Design the rotating plate between a robot arm's shoulder and its slewing bearing. It clamps the bearing's outer ring to the drive wheel below and keeps water out.

Heights are from the outer ring's top face, positive up; mm.

- Bearing: outer ring 65 outside, 52.5 inside. Inside it, a fixed post 46 across reaches +3.
- Drive wheel: eight M3 screws come up through it on a 76 circle from 0°; a coat on them locks and seals their threads. Its top has a recess 82.5 across, 3.2 deep.
- Worm: 17.5 across, lies in the base beside the wheel, its axis at −6 and 52.7 from the plate's. It reaches +2.75, under the plate's rim.
- Fixed base: a 100 bore surrounds the plate up to +9. Seal here.
- Shoulder foot: sits at +9.5 on sealant, with M5 threads at x = −30 and 35, y = ±17.
- Slip-ring stub: 5.05 across, on the axis, from +3 to +9.
- A 6 x 3 magnet at x = 15.5 faces a switch in the post's top.

The arm tilts the plate with 128 N m. It turns at 30 degrees a second, outdoors. 300 a year.

Bearing seat, seal groove and outside all have to run true to one axis, so this is a turned piece of 6061-T6, with its holes made on the mill.

A 3 mm deep collar, 82 mm outside and 65 mm inside, reaches down over the bearing ring and centres the plate on it. The face inside the collar presses on the ring. From 56 mm inward it is relieved by 4 mm, so it passes the fixed post with 1 mm to spare.

The tilting moment goes through the eight M3 threads: 4 x 128 / (8 x 0.076) = 842 N in the most loaded one. They run right through the plate, so the screws' coat has to keep the rain out.

The rim is 99.7 mm across, in the base's 100 mm bore. A groove with a 97.6 mm floor holds a 1.5 mm O-ring, squeezed by 20%.

The M5 screws go in from below. Their 9 mm counterbores sink the heads 0.3 mm above the bearing's face. The magnet sits in a blind hole, 1 mm from the switch.

The part in CadQuery (millimetres):

```python
"""Turret plate. Its collar centres it on the slewing bearing's outer ring, which it clamps into the wheel."""

import cadquery as cq

LEAD_IN = 0.4
CLEAR = {2: 2.4, 2.5: 2.9, 3: 3.4, 4: 4.5, 5: 5.5, 6: 6.6}  # ISO 273 clearance holes
GLAND_W = 2
GLAND_DEPTH = 1.2
BASE_BORE = 100
SLEW_PLATE_T = 9.5
SLEW_PCD = 76
FOOT_SCREWS = [(x, y) for x in (-30, 35) for y in (-17, 17)]
TURRET_HOME = (15.5, 0)
TURRET_MAGNET = (6, 3)
SHOULDER_BEARING = (40, 65, 10)
SLEW_COLLAR = (82, 3)

collar, depth = SLEW_COLLAR
collar_r = collar / 2
rim_r = (BASE_BORE - 0.3) / 2
gland_r = BASE_BORE / 2 - GLAND_DEPTH
bearing_r = SHOULDER_BEARING[1] / 2
bore_r = 5.1 / 2

section = [
    (bearing_r + LEAD_IN, -depth),
    (collar_r - LEAD_IN, -depth),
    (collar_r, -depth + LEAD_IN),
    (collar_r, 3.5),
    (rim_r, 3.5),
    # seal groove
    (rim_r, 6.5 - GLAND_W / 2),
    (gland_r, 6.5 - GLAND_W / 2),
    (gland_r, 6.5 + GLAND_W / 2),
    (rim_r, 6.5 + GLAND_W / 2),
    (rim_r, SLEW_PLATE_T - LEAD_IN),
    (rim_r - LEAD_IN, SLEW_PLATE_T),
    # bore
    (bore_r + LEAD_IN, SLEW_PLATE_T),
    (bore_r, SLEW_PLATE_T - LEAD_IN),
    (bore_r, 4),
    (28, 4),
    (28, 0),
    (bearing_r, 0),
    (bearing_r, -depth + LEAD_IN),
]

# the collar's end face, seen from below
underside = cq.Workplane(cq.Plane(origin=(0, 0, -depth), xDir=(1, 0, 0), normal=(0, 0, -1)))

plate = (
    cq.Workplane("XZ")
    .polyline(section)
    .close()
    .revolve(360, (0, 0, 0), (0, 1, 0))
    .copyWorkplane(underside)
    .polarArray(SLEW_PCD / 2, 0, 360, 8)
    .hole(3)
    .pushPoints(FOOT_SCREWS)
    .cboreHole(CLEAR[5], 9, depth + 5.3)
    .pushPoints([TURRET_HOME])
    .hole(TURRET_MAGNET[0] + 0.1, depth + 4 + TURRET_MAGNET[1])
)

result = plate
```
